The thigh of a full-size show robot needs a light half cover that leaves its machinery in view, fitted outside on the left leg and inside on the right. From the hip pin and the thigh's middle plane, a bone's side face 15 mm out has M4 threads 144, 175, 206 and 237 mm down, at 2 forward, 0, 2 back and 4 back. Two actuators 76 mm thick run from 55 forward and 92 down to 38 forward and 347 down, and from 62 back and 303 down to 58 back and 30 down. The knee, 390 down, bends back 110°; the hip swings 20° back, and 45° forward under a belly shell whose edge is 38 mm above the pin; a fixed pelvis bar joins the two hips, 40 to 80 mm behind the pin and from 7 mm below it to 23 above; the legs are 238 mm apart, and six covers are made a year.

Swinging the hip decides the top edge. A corner 72 mm forward and 3 mm above the pin would rise to (72 + 3) × 0.707 = 53 mm at 45°, into the belly shell at 38. So the edge slopes down towards the front, and behind the hip it is cut to 44 mm down. There the right leg's cover passes under the pelvis bar, whose rear lower edge comes 80 × 0.342 + 7 × 0.940 = 34 mm down the thigh at 20° back, so 10 mm is left.

One window opens in front from 106 to 270 mm down, and the back is open from 80 mm down to the knee, where the shank folds in. What remains still gives the thigh's outline. The half reaches 51 mm from the middle plane; with a 2.5 mm wall that leaves 48.5 mm inside at the widest place. The actuators lie in front of that place and behind it, where the outline narrows. At the front window's upper corner the wall's inside is about 41 mm from the front actuator's axis, so only about 3 mm is left beside its 38 mm radius.

I print it in PA12 and paint it, since six a year can't carry a mould. Four counterbored bosses stand on the bone and take M4 screws. A 4 mm hole goes through the front above the knee.

The part in build123d (millimetres):

```python
"""Thigh shell left half."""

import functools
import math
from bisect import bisect
from itertools import accumulate
from build123d import *

Y = Vector(0, 1, 0)
Z = Vector(0, 0, 1)
CLEAR = {2: 2.4, 2.5: 2.9, 3: 3.4, 4: 4.5, 5: 5.5, 6: 6.6, 8: 9}  # ISO 273 medium
HEAD = {2: (3.8, 1.5), 2.5: (4.5, 2), 3: (5.5, 2.5), 4: (7, 3), 5: (8.5, 4), 6: (10, 5), 8: (13, 6), 10: (16, 8)}  # ISO 4762: head, key
LEG_T = 30
THIGH_SHELL_SCREWS = [(-2 + 2 * k, -144 - 31 * k) for k in range(4)]
THIGH_SHELL_HOLE = (22, -315, 4)  # over the knee: across, height, diameter
LIMB_WALL = 2.5
SEAM = 0.1
THIGH = [(-398, 47, -84, 66, (2.6, 2.9), 0), (-345, 49, -93, 84, (2.6, 2.7), 0), (-290, 51, -102, 92, (2.6, 2.6), 0),
         (-180, 51, -88, 95, (2.6, 2.4), 0), (-95, 50, -79, 94, (2.6, 2.4), 0), (3, 48, -72, 88, (2.6, 2.4), 0)]


def rounded_polygon(corners):
    """A face through corners (u, v, r), each rounded with its radius."""
    face = Face(Wire.make_polygon([(u, v) for u, v, _ in corners]))
    for u, v, r in corners:
        if r:
            face = face.fillet_2d(r, [face.vertices().sort_by_distance((u, v, 0))[0]])
    return face


def section(x, y0, y1, z0, z1, n, mid):
    """The outline across X at x: y0 to y1 wide at height mid, z0 to z1 high. n: 2 is an ellipse, 3 is full; (above, below)."""
    y, half, edges = (y0 + y1) / 2, (y1 - y0) / 2, []
    for high, power in zip((z1 - mid, z0 - mid), n):
        turns = [k * math.pi / 200 for k in range(201)]
        fine = [Vector(x, y + half * math.copysign(abs(math.cos(t)) ** (2 / power), math.cos(t)), mid + high * (abs(math.sin(t)) ** (2 / power) if 0 < t < turns[-1] else 0)) for t in turns]
        run = [0, *accumulate((b - a).length for a, b in zip(fine, fine[1:]))]
        spots = [(bisect(run, s := run[-1] * k / 12) - 1, s) for k in range(1, 12)]
        points = [fine[0], *(fine[i] + (fine[i + 1] - fine[i]) * ((s - run[i]) / (run[i + 1] - run[i])) for i, s in spots), fine[-1]]
        ways = [Vector(0, 0, math.copysign(run[-1] / 12, way * high)) for way in (1, -1)]
        edges.append(Edge.make_spline(points, ways, parameters=list(range(13)), scale=False))
    return Wire(edges)


def domed(row, depth):
    """Rows that close an end over depth."""
    x, y0, y1, z0, z1, n, mid = row
    y = (y0 + y1) / 2
    return [(x + depth * (1 - math.sqrt(1 - f * f)), y + (y0 - y) * f, y + (y1 - y) * f, mid + (z0 - mid) * f, mid + (z1 - mid) * f, n, mid)
            for f in (0.12, 0.2, 0.3, 0.4, 0.5, 0.6, 0.7, 0.8, 0.87, 0.93, 0.97, 0.99, 1)]


def even(rows, count):
    """Rows at even steps, on curves that pass through the given ones and never overshoot them."""
    flat = [(*r[:5], *(r[5] if isinstance(r[5], tuple) else (r[5], r[5])), r[6]) for r in rows]
    steps = [math.hypot(b[0] - a[0], max(abs(v - u) for u, v in zip(a[1:5], b[1:5]))) for a, b in zip(flat, flat[1:])]
    rates = [[(v - u) / h for u, v in zip(a, b)] for a, b, h in zip(flat, flat[1:], steps)]
    slopes = [rates[0], *([2 * p * q / (p + q) if p * q > 0 else 0 for p, q in zip(a, b)] for a, b in zip(rates, rates[1:])), rates[-1]]
    out = []
    for i in range(count):
        s, k = i * sum(steps) / (count - 1), 0
        while k < len(steps) - 1 and s > steps[k]:
            s, k = s - steps[k], k + 1
        t, h = s / steps[k], steps[k]
        r = [(1 + 2 * t) * (1 - t) ** 2 * a + t * (1 - t) ** 2 * h * p + t * t * (3 - 2 * t) * b + t * t * (t - 1) * h * q
             for a, b, p, q in zip(flat[k], flat[k + 1], slopes[k], slopes[k + 1])]
        out.append((*r[:5], (r[5], r[6]), r[7]))
    return out


def lofted(rows, at, wall=0, start=0, end=0, count=12):
    """A smooth solid along the x of `at` through rows (x, y0, y1, z0, z1, n, mid); start and end are the depths of domed ends.
    With a wall it is the room inside, which runs past an open end."""
    rows = [(*r[:6], r[6] if len(r) > 6 else (r[3] + r[4]) / 2) for r in rows]
    if wall:
        near = [(rows[max(k - 1, 0)], rows[min(k + 1, len(rows) - 1)]) for k in range(len(rows))]
        rows = [(r[0], *(r[i] + wall * math.hypot(1, (b[i] - a[i]) / (b[0] - a[0])) * (1 if i % 2 else -1) for i in range(1, 5)), *r[5:]) for r, (a, b) in zip(rows, near)]
    for way, depth in ((1, start), (-1, end)):
        first, *rest = rows[::way]
        first = (first[0] + way * (wall if depth else -bool(wall)), *first[1:])
        rows = ((domed(first, way * (depth - wall)) if depth else [first]) + rest)[::way]
    return Solid.make_loft([at * section(*r) for r in even(rows, count)])


UPRIGHT = Plane((0, 0, 0), x_dir=Z, z_dir=Y)


def upright(rows, wall=0, **more):
    return lofted([(z, -half, half, *rest) for z, half, *rest in rows], UPRIGHT, wall, **more)


def prism(face, plane, start, end):
    return Solid.extrude(plane.offset(start) * face, plane.z_dir * (end - start))


def across(corners):
    """A cut right across a limb, through corners (y, z, r)."""
    return prism(rounded_polygon(corners), Plane.YZ, -250, 250)


def peg(d, start, end):
    way = Vector(end) - Vector(start)
    return Solid.make_cylinder(d / 2, way.length, Plane(start, z_dir=way))


def limb_half(rows, cuts, screws, foot, seat, size, *ports):
    """The half of a limb's shell on the +x side, with counterbored bosses that stand on the frame at x = foot."""
    bosses = [peg(HEAD[size][0] + 4.5, (foot, y, z), (80, y, z)) for y, z in screws]
    holes = [peg(d, (x, y, z), (80, y, z)) for y, z in screws for d, x in ((CLEAR[size], 0), (HEAD[size][0] + 0.6, foot + seat))]
    with BuildPart() as shell:
        add(upright(rows).split(Plane.YZ.offset(SEAM)))
        add(upright(rows, LIMB_WALL).cut(*bosses), mode=Mode.SUBTRACT)
        add([*map(across, cuts), *holes, *ports], mode=Mode.SUBTRACT)
    return shell.part


@functools.cache
def make_thigh_shell():
    front_window = [(-130, -106, 0), (-42, -106, 34), (-42, -270, 40), (-130, -270, 0)]
    hip = [(-130, 20, 0), (-130, -34, 0), (9, 0, 6), (22, -44, 20), (130, -44, 0), (130, 20, 0)]
    rear_and_knee = [(130, -80, 0), (42, -80, 24), (42, -315, 30), (14, -378, 20), (-30, -397, 20), (-130, -393, 0), (-130, -420, 0), (130, -420, 0)]
    x, z, d = THIGH_SHELL_HOLE
    return limb_half(THIGH, [front_window, hip, rear_and_knee], THIGH_SHELL_SCREWS, LEG_T / 2, 5, 4, peg(d, (x, -60, z), (x, -120, z)))


result = make_thigh_shell()
```
